- Seals the ball guide of a two-finger gripper against dust and coolant. Datum: the gripper's rear face, Z forward; X along finger travel.
- Body end: 50 x 27.6 mm, with a groove round it 2 mm wide and 0.8 mm deep from Z 45.6. Shaft ends just behind Z 45 stay uncovered.
- Fingers: 8 x 10 mm, gap 16.3 mm closed and up to 26.5 mm open. Each has a groove all round, 1.5 mm wide and 1.2 mm deep, from Z 63.3. Nothing may stand ahead of Z 64.8.
- Inside, the guide lies within 50 x 27.6 mm up to Z 59.6. Screw heads on the fingers reach X ±27.4 at Z 57.3 when open.
- Outside limits: 70 mm wide open, 40 mm thick.
- At the lowest air pressure each finger has only 16 N opening and 10 N closing, before friction, to move the cover.
- 180 cycles a minute, -10 to 60 °C.
- 12,000 a year.

The cover must follow 10 mm of opening with little force, so it has to fold rather than stretch. Chloroprene stands up to oil and coolant and flexes well. It is pressed in a mould that parts at mid thickness, over a core from which it is stripped.

The wall is 0.9 mm. Four notches cross the front. The inner pair makes the wall between the fingers 30.6 mm long, against 26.5 + 2 x 1.2 = 28.9 mm from groove to groove when open. On each broad side two pairs of creases run from dished points at X ±14.2, so the panels between them can swing with the fingers. The pull is estimated at 5 N a finger, to be tested.

The shoulder widens to 57.4 mm to clear the moving screws. A bead, 0.4 mm tight on each side, grips the body's groove, and lips 0.6 mm tight grip the fingers. It is moulded in the closed position.

CAD program (CadQuery, mm):

```python
"""Dust cover."""

import cadquery as cq

BODY_T = 27.6
FLANGE_W = 50
FLANGE_Z = 43.8
EDGE_CHAMFER = 0.5
BEAD_Z, BEAD_W, BEAD_DEPTH, BEAD_R = 45.6, 2, 0.8, 1.5  # groove for the cover's bead
CLOSED_GAP = 16.3
FINGER_W = 8
FINGER_T = 10
LIP_W, LIP_DEPTH, LIP_R = 1.5, 1.2, 1  # groove for the cover's lip
COVER_REAR, COLLAR_Z, SHOULDER_Z, COVER_FRONT = 45, 49.6, 54.4, 64.8
COLLAR_W, COLLAR_T, SHOULDER_W, COVER_T, FRONT_W = 52.6, 30.2, 57.4, 34, 55.6
COVER_EDGE_R, COVER_CORNER_R, COVER_BLEND_R, COLLAR_EDGE_R = 1.2, 1.4, 3, 1.1
COVER_WALL = 0.9
OUTER_NOTCH, OUTER_NOTCH_Z = (24.8, 22, 19.8, 18.9), 62
INNER_NOTCH, INNER_NOTCH_Z = (7, 7, 5.4, 4.3), 60.7
NOTCH_R = 0.6
FOLD_APEX, FOLD_APEX_SIZE = (14.2, SHOULDER_Z), (0.5, 0.7)  # X and Z; half width and depth
FOLD_LIP, FOLD_OVERRUN = 0.3, 1.3
FOLDS = [(21.6, 1.6, 2.2), (4.5, 1.1, 4.2)]  # X, half width and depth where each fold meets the front
DIMPLE_R, DIMPLE_Y, DIMPLE_Z = 5, 15.6, 52.2  # a shallow dish in the shoulder, from which each pair of folds runs out
MOULD_LINE_W, MOULD_LINE_H = 0.3, 0.12
BEAD_GRIP, LIP_GRIP = 0.4, 0.6  # bead and lips are moulded this much tight on each side of their grooves


def cover_outline(rear=FLANGE_Z - 2):
    """The cover seen on its broad side, with the four notches across its front; it runs on past the rear edge."""
    half = [(COLLAR_W / 2, rear), (COLLAR_W / 2, COLLAR_Z), (SHOULDER_W / 2, SHOULDER_Z), (FRONT_W / 2, COVER_FRONT)]
    for notch, floor in ((OUTER_NOTCH, OUTER_NOTCH_Z), (INNER_NOTCH, INNER_NOTCH_Z)):
        half += zip(notch, (COVER_FRONT, floor, floor, COVER_FRONT))
    points = [(x, 0, z) for x, z in half] + [(-x, 0, z) for x, z in reversed(half)]
    outline = cq.Face.makeFromWires(cq.Wire.makePolygon(points, close=True))
    for z, radius in ((COLLAR_Z, COVER_BLEND_R), (SHOULDER_Z, COVER_BLEND_R), (OUTER_NOTCH_Z, NOTCH_R), (INNER_NOTCH_Z, NOTCH_R), (COVER_FRONT, COVER_CORNER_R)):
        outline = outline.fillet2D(radius, [v for v in outline.Vertices() if abs(v.Z - z) < 0.01])
    return outline


def cover_end_view():
    """The cover seen on its narrow side; it runs on past both ends."""
    half = [(COLLAR_T / 2, FLANGE_Z - 4), (COLLAR_T / 2, COLLAR_Z), (COVER_T / 2, SHOULDER_Z), (COVER_T / 2, COVER_FRONT + 4)]
    points = [(0, y, z) for y, z in half] + [(0, -y, z) for y, z in reversed(half)]
    outline = cq.Face.makeFromWires(cq.Wire.makePolygon(points, close=True))
    return outline.fillet2D(COVER_BLEND_R, [v for v in outline.Vertices() if COVER_REAR < v.Z < COVER_FRONT])


def fold_section(plane, r, depth):
    """Across a fold of half width r: a round bottom whose lips roll over into the side at x = 0."""
    half = [(0.1, r + FOLD_LIP), (-0.2 * depth, r), (-0.7 * depth, 0.68 * r)]
    points = [*half, (-depth, 0), *[(x, -y) for x, y in reversed(half)]]
    section = cq.Workplane("XY").spline(points, tangents=[(-0.5, -1), (0.5, -1)]).close().val()
    return section.moved(cq.Location(plane))


def fold_back(plane, r, depth):
    """Across the same fold, on the inside of the wall."""
    return cq.Workplane(plane).ellipse(depth + COVER_WALL, r + COVER_WALL).val()


def fold_lines():
    """Each of the eight creases: its plane at the apex, and its plane, half width and depth where it has left the cover."""
    for sx in (1, -1):
        for sy in (1, -1):
            apex = cq.Vector(sx * FOLD_APEX[0], sy * COVER_T / 2, FOLD_APEX[1])
            for x, *size in FOLDS:
                way = cq.Vector(sx * x, apex.y, COVER_FRONT) - apex
                far = [a + FOLD_OVERRUN * (b - a) for a, b in zip(FOLD_APEX_SIZE, size)]
                start = cq.Plane(origin=apex, xDir=(0, sy, 0), normal=way)
                end = cq.Plane(origin=apex + way * FOLD_OVERRUN, xDir=(0, sy, 0), normal=way)
                yield start, end, far


def fold_dimples(r):
    """The dish in which each pair of creases meets."""
    plane = cq.Plane(origin=(FOLD_APEX[0], DIMPLE_Y + DIMPLE_R, DIMPLE_Z), xDir=(0, 1, 0), normal=(1, 0, 0))
    return cq.Workplane(plane).sphere(r).mirror("YZ", union=True).mirror("XZ", union=True)


def space_above(z):
    """A block wider than the cover, from z upwards."""
    return cq.Workplane("XY", origin=(0, 0, z)).box(2 * SHOULDER_W, 2 * COVER_T, COVER_FRONT, centered=(True, True, False))


def cover_skin():
    """The cover's outside as one solid."""
    end_view = cq.Workplane("YZ").newObject([cover_end_view().outerWire()]).toPending().extrude(SHOULDER_W, both=True)
    skin = (
        cq.Workplane("XZ")
        .newObject([cover_outline().outerWire()])
        .toPending()
        .extrude(COVER_T, both=True)
        .intersect(end_view)
    )
    skin = skin.edges("not |Y").filter(lambda e: e.Length() < FLANGE_W).fillet(COVER_EDGE_R)
    skin = skin.intersect(space_above(COVER_REAR))
    skin = skin.faces("<Z").edges().fillet(COLLAR_EDGE_R)
    for start, end, far in fold_lines():
        skin = skin.cut(cq.Solid.makeLoft([fold_section(start, *FOLD_APEX_SIZE), fold_section(end, *far)], True))
    return skin.cut(fold_dimples(DIMPLE_R))


def cover_room():
    """The hollow in the cover, with its mouth and the two finger windows."""
    end_view = (
        cq.Workplane("YZ")
        .newObject(cover_end_view().outerWire().offset2D(-COVER_WALL))
        .toPending()
        .extrude(SHOULDER_W, both=True)
    )
    room = (
        cq.Workplane("XZ")
        .newObject(cover_outline().outerWire().offset2D(-COVER_WALL))
        .toPending()
        .extrude(COVER_T, both=True)
        .intersect(end_view)
    )
    room = room.edges("not |Y").filter(lambda e: e.Length() < FLANGE_W).fillet(COVER_EDGE_R - COVER_WALL + 0.1)
    room = room.intersect(space_above(COLLAR_Z + 1))
    for start, end, far in fold_lines():
        room = room.cut(cq.Solid.makeLoft([fold_back(start, *FOLD_APEX_SIZE), fold_back(end, *far)], True))
    room = room.cut(fold_dimples(DIMPLE_R + COVER_WALL))
    # The collar lies on the body, and its bead grips the floor of the body's groove
    collar = (
        cq.Workplane("XY", origin=(0, 0, COVER_REAR))
        .rect(FLANGE_W, BODY_T)
        .extrude(COLLAR_Z + 1 - COVER_REAR)
        .edges("|Z")
        .chamfer(EDGE_CHAMFER)
    )
    bead_mouth = (
        cq.Workplane("XY", origin=(0, 0, BEAD_Z + 0.1))
        .rect(FLANGE_W - 2 * (BEAD_DEPTH + BEAD_GRIP), BODY_T - 2 * (BEAD_DEPTH + BEAD_GRIP))
        .extrude(BEAD_W - 0.2)
        .edges("|Z")
        .fillet(BEAD_R - BEAD_GRIP)
    )
    bead = (
        cq.Workplane("XY", origin=(0, 0, BEAD_Z + 0.1))
        .rect(COLLAR_W, COLLAR_T)
        .extrude(BEAD_W - 0.2)
        .cut(bead_mouth)
    )
    room = room.union(collar).cut(bead)
    # A lip round each window grips the finger in its groove
    lips = (
        cq.Workplane("XY", origin=(0, 0, COVER_FRONT - LIP_W))
        .rarray(CLOSED_GAP + FINGER_W, 1, 2, 1)
        .rect(FINGER_W + 1, FINGER_T + 2)
        .extrude(LIP_W)
        .edges("|Z")
        .fillet(LIP_R)
    )
    windows = (
        cq.Workplane("XY", origin=(0, 0, COVER_FRONT - LIP_W))
        .rarray(CLOSED_GAP + FINGER_W, 1, 2, 1)
        .rect(FINGER_W - 2 * (LIP_DEPTH + LIP_GRIP), FINGER_T - 2 * (LIP_DEPTH + LIP_GRIP))
        .extrude(LIP_W)
        .edges("|Z")
        .fillet(LIP_R - LIP_GRIP)
    )
    return room.cut(lips).union(windows)


def cover_outside():
    """The skin with the mould's parting line across both narrow ends."""
    outline = cover_outline(COVER_REAR + MOULD_LINE_H / 2)
    outline = outline.fillet2D(COLLAR_EDGE_R, [v for v in outline.Vertices() if v.Z < COVER_REAR + MOULD_LINE_H])
    ends = (
        cq.Workplane("XY", origin=(0, 0, COVER_REAR + MOULD_LINE_H))
        .box(2 * SHOULDER_W, COVER_T, COVER_FRONT - COVER_REAR - 2 * MOULD_LINE_H, centered=(True, True, False))
        .cut(cq.Workplane("XY").box(FLANGE_W + 0.6, 2 * COVER_T, 4 * COVER_FRONT))
    )
    line = (
        cq.Workplane("XZ")
        .newObject(outline.outerWire().offset2D(MOULD_LINE_H))
        .toPending()
        .extrude(MOULD_LINE_W / 2, both=True)
        .intersect(ends)
    )
    return cover_skin().union(line)


result = cover_outside().cut(cover_room())
```
